A timing link keeps the two jaws of a log grapple in step. This pin joins the link to one jaw, in a place where only one of its ends can be reached.

Measured from the free face of the locking collar, which is the reachable end:
- collar: 0 to 20 mm, 25 mm bore, with an M6 screw across its middle;
- first ear: 20 to 28 mm, 25 mm bore;
- link's self-lubricating bronze bush, with graphite plugs: 28.5 to 48.5 mm, 25 mm bore;
- second ear: 49 to 57 mm, 25 mm bore.

Load: 43 kN from the link when one jaw is blocked. The link swings under load, outdoors. After years in service, the owner must still get the pin out with workshop tools. 500 a year.

No drift can reach the far end, so the pin has to be pulled. An M16 thread, 40 mm deep, opens at the collar's end for a puller. Its 14 mm drilling runs to 53 mm and also saves mass.

The thread must not weaken the pin too much. Between ears whose middles are 29 mm apart, 43 kN spread over the 20 mm bush bends it with 204 Nm. With the bore taken at the thread's full 16 mm, that is 162 MPa, which is modest for 42CrMo4.

The pin is 61 mm long and stands 2 mm out at each end. The locking screw's 6.6 mm hole crosses it 12 mm from the open end; once that screw is out, the puller's screw can pass. The 24.93 mm outside is hardened clear of the cross hole, ground to run in bronze and zinc-plated.

CAD program (FreeCAD, mm):

```python
"""Link pin. z = 0 is its open end, 2 mm outside the collar's free face, and z runs into the pin."""

import FreeCAD as App
import Part
from FreeCAD import Vector
from math import radians, tan

M16 = (16, 2)
LEAD = 1  # lead-in of bores and pins
DRILL_POINT = 118
PIN_BORE = 25
PIN_D = PIN_BORE - 0.07  # the steel; 0.01 of zinc a side brings it to e7, in H8
PIN_FLOOR = 8
PIN_HOLLOW_L = 120
PULLER_DRILL, PULLER_L = 14, 40  # M16 thread that draws the link pin, which no drift reaches
PLATE_T = 8
EAR_Y, THIRD_EAR_Y = 37, -66  # middle planes
COLLAR_L = 20
LOCK_HOLE = 6.6
PIN_PROUD = 2
COLLAR_Y = EAR_Y + (PLATE_T + COLLAR_L) / 2
LOCK_AT = COLLAR_L / 2 + PIN_PROUD
SHORT_PIN_L = COLLAR_Y + LOCK_AT + EAR_Y + PLATE_T / 2 + PIN_PROUD
LONG_PIN_L = SHORT_PIN_L - THIRD_EAR_Y - EAR_Y
LINK_PIN_L = LONG_PIN_L - 2 * EAR_Y


def drilled(at, along, d, depth, thread=None, thread_depth=0):
    """The room that a drill leaves, with its point, and a thread at its major diameter."""
    point = d / 2 / tan(radians(DRILL_POINT / 2))
    room = Part.makeCylinder(d / 2, depth, at, along)
    room = room.fuse(Part.makeCone(d / 2, 0, point, at + along * depth, along))
    if thread:
        room = room.fuse(Part.makeCylinder(thread / 2, thread_depth, at, along))
    return room.removeSplitter()


def plain_pin(length):
    pin = Part.makeCylinder(PIN_D / 2, length)
    rims = [edge for edge in pin.Edges if isinstance(edge.Curve, Part.Circle)]
    return pin.makeChamfer(LEAD, rims)


def hollow_depth(length):
    return min(length - PIN_FLOOR, PIN_HOLLOW_L)


length = LINK_PIN_L
hollow = PULLER_DRILL
puller = M16[0]

pin = plain_pin(length)
pin = pin.cut(drilled(Vector(0, 0, 0), Vector(0, 0, 1), hollow, hollow_depth(length), puller, PULLER_L))
pin = pin.cut(Part.makeCylinder(LOCK_HOLE / 2, 2 * PIN_D, Vector(-PIN_D, 0, LOCK_AT), Vector(1, 0, 0)))

result = pin
Part.show(result)
```
